- Purpose: the web of a brake disc. It takes torque from a ring of friction lining to a splined hub and slides along the hub by fractions of a millimetre.
- Hub: 16 teeth, root 20 mm, tip 23 mm, flanks at 20° to the tooth's centre line, tooth and gap equally wide at 21.5 mm diameter.
- Lining: a ring from 53 to 61 mm diameter and 3 mm thick, hot-pressed round this part. Both its faces rub and wear, so the web must stay well below them.
- Torque: 6.2 N m, in either direction.
- Free play on the hub: no more than 0.5°.
- Surroundings: dry, inside a closed brake.
- Quantity: 12,000 a year, two in each brake.

A flat web with a splined hole is a natural stamping. DC01 strip blanks cleanly, and 12,000 a year justify a progressive die.

The 1.2 mm thickness sits in the middle of the lining and leaves 0.9 mm on each side for wear. With all 16 teeth bearing, each carries 6,200/10.75/16 = 36 N on about 1.2 x 0.9 mm of flat flank, or 33 MPa.

The hole follows the hub's teeth with 0.08 mm of play between the flanks. At 10.75 mm radius that is 0.43°, inside the limit, and the disc still slides. Root and tip have 0.2 mm of clearance, so only the flanks touch.

The outside diameter is 58 mm. That buries 2.5 mm of rim in the lining and leaves 1.5 mm of compound round it. Twelve half-round notches, 1.5 mm deep, fill with compound during pressing and lock the ring against turning. They end 27.5 mm from the axis, so the lining covers them fully.

The model, in CadQuery:

```python
"""Disc carrier. The steel web of a disc; the notches in its rim key the lining."""

import math
import cadquery as cq

CARRIER_D, CARRIER_T, CARRIER_NOTCHES, CARRIER_NOTCH_D = 58, 1.2, 12, 3
SPLINE_TEETH = 16
SPLINE_ROOT_D = 20
SPLINE_TIP_D = 23
SPLINE_FLANK = 20
SPLINE_PLAY, SPLINE_CLEAR = 0.08, 0.2  # between the flanks, which gives 0.43 degrees in all; at root and tip


def tan(angle):
    return math.tan(math.radians(angle))


def polar(radius, angle):
    return radius * math.cos(math.radians(angle)), radius * math.sin(math.radians(angle))


def turned(point, angle):
    """A point turned about the origin."""
    c, s = polar(1, angle)
    return c * point[0] - s * point[1], s * point[0] + c * point[1]


def spline_corners(play=0, clear=0):
    """The hub's teeth; with play between the flanks and clearance at root and tip, the hole that slides on them."""
    pitch_r = (SPLINE_ROOT_D + SPLINE_TIP_D) / 4
    half = math.pi * pitch_r / SPLINE_TEETH / 2 + play / 2
    flank = [(r, half - (r - pitch_r) * tan(SPLINE_FLANK)) for r in (SPLINE_ROOT_D / 2 + clear, SPLINE_TIP_D / 2 + clear)]
    tooth = [(x, -y) for x, y in flank] + flank[::-1]
    return [turned(c, k * 360 / SPLINE_TEETH) for k in range(SPLINE_TEETH) for c in tooth]


spline = (
    cq.Workplane("XY")
    .polyline(spline_corners(SPLINE_PLAY, SPLINE_CLEAR))
    .close()
    .extrude(CARRIER_T)
    .edges("|Z")
    .fillet(0.3)
)

notches = (
    cq.Workplane("XY")
    .polarArray(CARRIER_D / 2, 0, 360, CARRIER_NOTCHES)
    .circle(CARRIER_NOTCH_D / 2)
    .extrude(CARRIER_T)
)

carrier = cq.Workplane("XY").circle(CARRIER_D / 2).extrude(CARRIER_T).cut(spline).cut(notches)

result = carrier
```
